In a scrubber's dirty-water tank, air and water shoot up out of a standpipe straight at the lid, close to the blower's inlet. This part must turn the stream down into a waste basket. Depths are from the lid's underside; everything shares one upright axis.

- Pipe mouth: 27 mm bore, 34 deep. The basket's hub round it is 37 across.
- Basket, inside: 88 across at its rim, 12 deep; 76 across at 32 deep; 66 across at its floor, 100 deep.
- Lid: 4 mm aluminium, can be tapped. The blower and electronics stand in the dry above it. It opens on a hinge 578 mm ahead, 3 mm below its underside, and this part goes up with it.
- The air's way must nowhere be narrower than the pipe's bore.
- Grit, hair, detergent; wiped clean by hand.
- Quantity: 300 a year.

An upside-down cup over the pipe does the turning: the stream meets its floor, and the wall sends it down. Acetal is smooth, stands detergent, and turns from rod in one chucking.

The wall must end below the pipe's mouth, or spray would leave sideways. It reaches 49 mm down, 15 below the mouth and well inside the basket.

The diameter shares out the space. At 62 outside and 56 inside, the ring between cup and hub has about 1,390 mm², and the ring between cup and basket about 1,220. The pipe's bore has 573, so air passes both freely.

As the lid opens, the cup's lower edge drifts about 2 mm before it leaves the basket; the gap there is nearly 6.

The floor is 6 mm thick, with a 4.5 mm hole in its centre. One M4 x 10 screw from inside just fills the lid's 4 mm of thread. It gets thread sealant, since its hole runs through to the dry side.

CAD program (CadQuery, mm):

```python
"""Deflector. Hangs from the lid's underside at z = 0, over the standpipe's mouth and inside the basket."""

import cadquery as cq

PLATE_Z = 824
DEFLECTOR_D, DEFLECTOR_WALL, DEFLECTOR_FLOOR, DEFLECTOR_LOW = 62, 3, 6, 775
CLEAR = {3: 3.4, 4: 4.5, 5: 5.5, 6: 6.6, 8: 9}  # ISO 273 clearance holes

r, bore, low = DEFLECTOR_D / 2, DEFLECTOR_D / 2 - DEFLECTOR_WALL, DEFLECTOR_LOW - PLATE_Z
cup = (
    cq.Workplane("XZ")
    .polyline([(CLEAR[4] / 2, 0), (r, 0), (r, low), (bore, low), (bore, -DEFLECTOR_FLOOR), (CLEAR[4] / 2, -DEFLECTOR_FLOOR)])
    .close()
    .revolve(360, (0, 0, 0), (0, 1, 0))
)

result = cup
```
